The bulkhead closes the dry motor capsule of a pool vacuum, lets the propeller shaft out, and seals against the body; it sees 0.3 bar from either side, and 50,000 are made a year. Heights run upward from the capsule's open edge, whose bore is 48 mm, with four screw bosses on a 29.5 mm radius at 40, 130, 230 and 320 degrees. The motor's face is at +8.5 mm, with a pilot of 10 x 2.6 mm, a 2.3 mm shaft at 6,000 rpm and screw heads 8.5 mm either side of the axis at 0 and 180 degrees; its clamp plate rests at +5.5 mm on three 2.2 mm screws at 17.5 mm radius, at 90, 240 and 300 degrees. Two lip seals, 7 x 2.6 mm, ride the shaft, a deflector disc turns up to -5.7 mm, the pump's shroud is screwed on at -12.2 mm, 27 mm out at 90 and 270 degrees, and the body's bore is 67 x 64 mm, the 64 mm lying along 0 and 180 degrees, with its middle 3.7 mm off the shaft's axis toward 0 degrees.

A shaft that runs off centre opens its lips, so alignment decides this part. One core pin forms the seats of both seals and a 10.05 mm bore for the motor's pilot. The pilot can then sit only 0.025 mm off centre. The seals go in from the dry side, and the pilot shuts them in.

Two horns carry the pilot bore upward, placed at right angles to the motor's screws so that they miss the heads.

A spigot enters the capsule with two grooves for 44 x 2 mm O-rings, squeezed by 17 to 20%. A third groove on the outer rim seals in the body. The leak test pushes with 0.03 x 1,810 = 54 N, under 14 N for each of the four capsule screws.

Three bosses carry the clamp plate, and two longer ones reach down to the shroud. Their screw holes are blind, so none of these five screws pierces the wet wall. The four capsule screws do pass through it, but outside the spigot's O-rings. I mould it in ABS; the plate between wet and dry is 2.2 mm thick.

The model, in CadQuery:

```python
"""Bulkhead. One core pin forms the seats of both lip seals and of the motor's pilot, so that the shaft runs true in the lips.
The capsule's open edge, from which the brief counts heights, lies at z = 208.2 here."""

import math
import cadquery as cq

WALL = 2  # outer mouldings
PLAY = 0.25  # a side, between mouldings that slide together
DRAFT = 0.6
CROWN = 6  # each side of a section turns by this angle before its corner begins
RIM = 75.5
NECK = 373.5
NECK_R = 28.5
BODY_ROWS = [(RIM, 38.5, 44, 42.5, 19, 42), (120, 36, 43.5, 42, 19, 41.5), (165, 33, 41, 39, 19, 38.5), (210, 30.2, 37.5, 35.5, 19, 35),
             (255, 29.7, 34, 32.5, 21, 32), (300, 29.2, 31, 30.5, 25, 30), (NECK, *[NECK_R] * 5)]
SHROUD_TOP = 196
RIM_GLAND = 1.15
RIM_GROOVE = 2
RIM_LAND = 1
STAY_Y = 27
SHAFT_D = 2.3
SEAL_D = 7
SEAL_T = 2.6
NOSE_Z = 203.5
NOSE_D = 8
BULKHEAD_Z = 206
CAPSULE_Z = 208.2
CAPSULE_R = 24
SEAL_SPIGOT_TOP, SEAL_SPIGOT_IN, GROOVE_R, GROOVE_W, GROOVES = 221.5, 20.9, 22.3, 2.7, (212.5, 217.5)  # O-rings 44 x 2
LID_SCREW_R = 29.5
LID_SCREW_ANGLES = (40, 130, 230, 320)
PLATE_Z = 213.7
PLATE_T = 3
PLATE_SCREW_R = 17.5
PLATE_SCREW_ANGLES = (90, 240, 300)
MOTOR_Z = PLATE_Z + PLATE_T
PILOT_D = 10
PILOT_L = 2.6
TOWER_D, HORN_D, HORN_W, PILOT_PLAY = 10.6, 12.8, 8, 0.05  # the bulkhead's seats for the lip seals and the motor's pilot
BIG_CLEAR = 3.3
BIG_BOSS = 6.4
SMALL_BOSS = 5
BIG_PILOT = 2.4
SMALL_PILOT = 1.75


def draft(height):
    return abs(height) * math.tan(math.radians(DRAFT))


def polar(r, angle):
    return r * math.cos(math.radians(angle)), r * math.sin(math.radians(angle))


def profile(*corners):
    """A closed sketch through (a, b) corners."""
    return cq.Workplane("XZ").polyline(corners).close()


def pin(d, root, tip):
    """A boss or cored hole along Z, d across at its root, narrowing to its tip by the draft."""
    way = cq.Vector(0, 0, 1 if tip > root else -1)
    return cq.Workplane(obj=cq.Solid.makeCone(d / 2, d / 2 - draft(tip - root), abs(tip - root), cq.Vector(0, 0, root), way))


def rib(length, thickness, root, tip):
    """A drafted rib along X that stands along Z."""
    return (
        cq.Workplane("XY", origin=(0, 0, root))
        .rect(length, thickness)
        .workplane(offset=tip - root)
        .rect(length - 2 * draft(tip - root), thickness - 2 * draft(tip - root))
        .loft()
    )


def outline(z, front, back, half, r_front, r_back, inset=0):
    """A section of eight tangent arcs: four crowned sides and their corners."""
    front, back, half, r_front, r_back = (v - inset for v in (front, back, half, r_front, r_back))
    c, n = polar(1, CROWN)
    corners = (r_front + r_back) * (c - n)
    side = (front + back - corners - (2 * half - corners) * (1 - c) / n) / (2 * n - 2 * (1 - c) ** 2 / n)
    nose, tail = ((half - r * (c - n) - side * (1 - c)) / n for r in (r_front, r_back))
    turns = [quarter + way * CROWN for quarter in range(0, 361, 90) for way in (-1, 1)]
    start = cq.Vector(back - tail, 0, 0) + cq.Vector(polar(tail, -CROWN))
    path = cq.Workplane("XY", origin=(0, 0, z)).moveTo(start.x, start.y)
    for r, a, b in zip((tail, r_back, side, r_front, nose, r_front, side, r_back), turns, turns[1:]):
        centre = start - cq.Vector(polar(r, a))
        middle = centre + cq.Vector(polar(r, (a + b) / 2))
        start = centre + cq.Vector(polar(r, b))
        path = path.threePointArc((middle.x, middle.y), (start.x, start.y))
    return path.close()


def body_row(z):
    """The body's sizes at any height, on curves that pass through its rows and never overshoot them."""
    rates = [[(v - u) / (b[0] - a[0]) for u, v in zip(a[1:], b[1:])] for a, b in zip(BODY_ROWS, BODY_ROWS[1:])]
    slopes = [rates[0], *([2 * p * q / (p + q) if p * q > 0 else 0 for p, q in zip(a, b)] for a, b in zip(rates, rates[1:])), rates[-1]]
    k = min(max(sum(row[0] <= z for row in BODY_ROWS) - 1, 0), len(rates) - 1)
    h = BODY_ROWS[k + 1][0] - BODY_ROWS[k][0]
    t = (z - BODY_ROWS[k][0]) / h
    return [(1 + 2 * t) * (1 - t) ** 2 * a + t * (1 - t) ** 2 * h * p + t * t * (3 - 2 * t) * b + t * t * (t - 1) * h * q
            for a, b, p, q in zip(BODY_ROWS[k][1:], BODY_ROWS[k + 1][1:], slopes[k], slopes[k + 1])]


def section(z, inset=0, like=None):
    """The body's section at height z, or that of another height laid there."""
    return outline(z, *body_row(z if like is None else like), inset)


def rim_groove(z):
    """The groove at that height for an O-ring that bears on the body's wall."""
    low = z - RIM_GROOVE / 2
    return section(low, 0, z).extrude(RIM_GROOVE).cut(section(low, WALL + RIM_GLAND, z).extrude(RIM_GROOVE))


LINER = WALL + PLAY  # inset of what slides into the body
STAYS = [(0, -STAY_Y), (0, STAY_Y)]
LID_SCREWS = [polar(LID_SCREW_R, a) for a in LID_SCREW_ANGLES]
SEAL_ROOF = MOTOR_Z - PILOT_L - 0.1  # the motor's pilot shuts the seals in
SEAL_Z = SEAL_ROOF - 2 * SEAL_T
BULKHEAD_RING_Z = CAPSULE_Z - RIM_LAND - RIM_GROOVE / 2


def land(z):
    return CAPSULE_R - 0.15 - draft(z - CAPSULE_Z), z


top, half, band = SEAL_SPIGOT_TOP, GROOVE_W / 2, CAPSULE_Z - RIM_GROOVE - 2 * RIM_LAND
seat, pilot, horn = SEAL_D / 2, (PILOT_D + PILOT_PLAY) / 2, MOTOR_Z - 0.3
grooves = [p for z in GROOVES for p in (land(z - half), (GROOVE_R, z - half), (GROOVE_R, z + half), land(z + half))]

pocket = cq.Solid.makeLoft([section(band, LINER + 2.2, CAPSULE_Z).val(), section(BULKHEAD_Z, LINER + 2.5, CAPSULE_Z).val()])
spigot = profile(
    (SEAL_SPIGOT_IN - 2 * draft(top - CAPSULE_Z), CAPSULE_Z), land(CAPSULE_Z), *grooves,
    land(top - 1), (CAPSULE_R - 0.9, top), (SEAL_SPIGOT_IN, top),
).revolve(360, (0, 0, 0), (0, 1, 0))
# two horns reach up between the motor's screws
horns = pin(HORN_D, CAPSULE_Z, horn).intersect(rib(HORN_W, 2 * HORN_D, CAPSULE_Z, horn))
bore = profile(
    (0, NOSE_Z), (SHAFT_D / 2 + 0.3, NOSE_Z), (SHAFT_D / 2 + 0.4, SEAL_Z), (seat - draft(2 * SEAL_T), SEAL_Z),
    (seat, SEAL_ROOF - 0.6), (seat + 0.3, SEAL_ROOF), (pilot, SEAL_ROOF), (pilot, horn - 0.5), (pilot + 0.3, horn), (0, horn),
).revolve(360, (0, 0, 0), (0, 1, 0))

bulkhead = (
    section(band, LINER, CAPSULE_Z)
    .extrude(CAPSULE_Z - band)
    .cut(pocket)
    .cut(rim_groove(BULKHEAD_RING_Z))
    .union(spigot)
    .union(pin(NOSE_D, BULKHEAD_Z, NOSE_Z))
    .union(pin(TOWER_D, CAPSULE_Z, SEAL_ROOF))
    .union(horns)
    .cut(bore)
)

plate_boss = pin(SMALL_BOSS, CAPSULE_Z, PLATE_Z).union(rib(3, 3, CAPSULE_Z, PLATE_Z).translate((2.5, 0, 0)))
plate_pilot = pin(SMALL_PILOT + 0.05, PLATE_Z, CAPSULE_Z - 0.3)
for angle in PLATE_SCREW_ANGLES:
    boss, core = (
        tool.translate((PLATE_SCREW_R, 0, 0)).rotate((0, 0, 0), (0, 0, 1), angle) for tool in (plate_boss, plate_pilot)
    )
    bulkhead = bulkhead.union(boss).cut(core)

for x, y in STAYS:
    bulkhead = bulkhead.union(pin(BIG_BOSS, BULKHEAD_Z, SHROUD_TOP).translate((x, y, 0)))
    bulkhead = bulkhead.cut(pin(BIG_PILOT + 0.1, SHROUD_TOP, BULKHEAD_Z - 0.5).translate((x, y, 0)))

bulkhead = bulkhead.cut(
    cq.Workplane("XY", origin=(0, 0, BULKHEAD_Z))
    .pushPoints(LID_SCREWS)
    .circle(BIG_CLEAR / 2)
    .extrude(CAPSULE_Z - BULKHEAD_Z)
)

result = bulkhead
```
